The knee of a running robot is a single hinge, and this is its axle. Distances count sideways from the middle of the joint.

- Thigh: two nylon cheeks with reamed 10 mm bores, from 30.3 to 39.5 mm on each side. Outside each bore is a round recess, 16 mm across and 2.5 mm deep.
- Shank: turns between the cheeks on two plastic bushes of 10 mm bore, from 15 to 30 mm on each side.
- Load: about 2.4 kN across the axle, from muscle pull and landing together.
- Motion: 92 degrees, at up to 600 degrees per second, dry.
- The axle must not creep out sideways. It has to come out with hand tools, from either side. Whatever holds it may stand no more than 2 mm proud of the cheeks.
- Two are needed a year.

Between the middle of each bush and the middle of its cheek lie 12.4 mm. Half the load on that lever gives 1,200 × 12.4 = 14,900 N mm, and a 10 mm pin bends at about 150 MPa. Stainless steel 303 carries that, turns easily and does not rust in a dry bearing.

The pin is 9.97 mm in diameter, which lets it slide through the bores and turn in the bushes. At 79 mm long it ends level with the floors of both recesses. An M5 thread in each end takes a screw with a wide washer, which lies on the recess floor and stops the pin from creeping. With one screw out, the pin can be pushed through from that side.

Chamfers of 0.6 mm lead it into the plastic bushes without scraping them.

The model, in build123d:

```python
"""Knee pin."""

from build123d import *

KNEE_PIN_D = 9.97
KNEE_PIN_L = 79
KNEE_THREAD = 11
KNEE_HOLE = 14
KNEE_CHAMFER = 0.6
FLIP = Rot(180, 0, 0)

with BuildPart() as pin:
    Cylinder(KNEE_PIN_D / 2, KNEE_PIN_L)
    chamfer(pin.edges().filter_by(GeomType.CIRCLE), KNEE_CHAMFER)
    with Locations(Pos(0, 0, KNEE_PIN_L / 2), FLIP * Pos(0, 0, KNEE_PIN_L / 2)):
        Hole(2.5, KNEE_THREAD)
        Hole(2.1, KNEE_HOLE)

result = pin.part
```
